- Holds down the outer ring of a rotary table's main bearing; the housing's own 47 mm seat centres it.
- Bearing: 47 outside, 7 wide (+0/-0.12), its outer ring 43.4 inside. It rests on a step 2.5 mm below the housing's top face and so stands 4.5 above it.
- Housing: four M4 threads on a 57 mm circle, 8 mm deep.
- Turning parts: a 37.6 mm shoulder inside the ring, and a table 65 mm across whose underside is 7 mm above the housing.
- A fixed bracket leaves a circle of 67.5 mm free.
- Loads: 197 N pull along the axis and 5.3 N m tilt.
- Indoor machine, 0 to 60 °C; 5,000 a year.

This is a plain ring, so it is turned from 6061-T6 tube, drilled and anodised. Its 47 mm bore, cut 0.05 to 0.10 mm over size as measured after anodising, slips over the upper 4.25 mm of the bearing, and a lip 2 mm thick, open to 44 mm, presses on the outer ring only.

The underside stands 0.25 mm off the housing. A bearing may be 0.12 mm narrow, and without that gap the ring could land on the housing and leave the bearing loose. Four M4 at 0.6 N m give about 3 kN, far above the 197 N pull.

The top ends 0.5 mm below the table, so no head may stand proud. Low-head screws, 2.8 mm high, sit in counterbores 3 mm deep. A 67 mm outside diameter leaves 1.25 mm of wall beyond those counterbores and still clears the bracket. Four small index notches mark the rim.

The part in build123d (millimetres):

```python
"""Bearing retainer, the right way up on the table's axis; z = 0 is the housing's base, 40 mm below its top face."""

import math
from collections import namedtuple
from build123d import *

LEAD = 0.3  # chamfer at the bore's mouth and the rim's edges
BODY_H = 40
Bearing = namedtuple("Bearing", "bore outside width inner_land outer_land")
UPPER = Bearing(35, 47, 7, 38.6, 43.4)
UPPER_Z = 37.5
OUTER_SHOULDER_D = 44
CLAMP_GAP = 0.25  # under the retainer, so that its screws load a bearing 7 +0/-0.12 wide
CLEAR_M4 = 4.3
HEAD_BORE_M4 = 7.5
RETAINER_D, RETAINER_H = 67, 6.5
RETAINER_PCD, RETAINER_SINK = 57, 3
RETAINER_Z = BODY_H + CLAMP_GAP
INDEX_D, INDEX_DEPTH = 1.6, 0.4  # four index notches


def polar(r, angle):
    return r * math.cos(math.radians(angle)), r * math.sin(math.radians(angle))


def circle_of(d, count, start=0):
    return [polar(d / 2, start + 360 * k / count) for k in range(count)]


RETAINER_SCREWS = circle_of(RETAINER_PCD, 4, 45)


def half_section(corners):
    """Half the section of a round piece, from (diameter, height) or (diameter, height, chamfer)."""
    with BuildSketch(Plane.XZ) as section:
        with BuildLine():
            Polyline([(d / 2, z) for d, z, *_ in corners], close=True)
        make_face()
        for d, z, *size in corners:
            if size:
                chamfer(section.vertices().sort_by_distance((d / 2, z, 0))[0], size[0])
    return section.sketch


top, lip = BODY_H + RETAINER_H, UPPER_Z + UPPER.width
with BuildPart() as retainer:
    revolve(half_section([
        (UPPER.outside, RETAINER_Z, LEAD), (RETAINER_D, RETAINER_Z, LEAD), (RETAINER_D, top, LEAD),
        (OUTER_SHOULDER_D, top), (OUTER_SHOULDER_D, lip), (UPPER.outside, lip),
    ]), Axis.Z)
    with Locations(Plane.XY.offset(top)):
        with Locations(RETAINER_SCREWS):
            CounterBoreHole(CLEAR_M4 / 2, HEAD_BORE_M4 / 2, RETAINER_SINK, RETAINER_H)
        with PolarLocations((RETAINER_D + INDEX_D) / 2 - INDEX_DEPTH, 4):
            Hole(INDEX_D / 2, RETAINER_H)

result = retainer.part
```
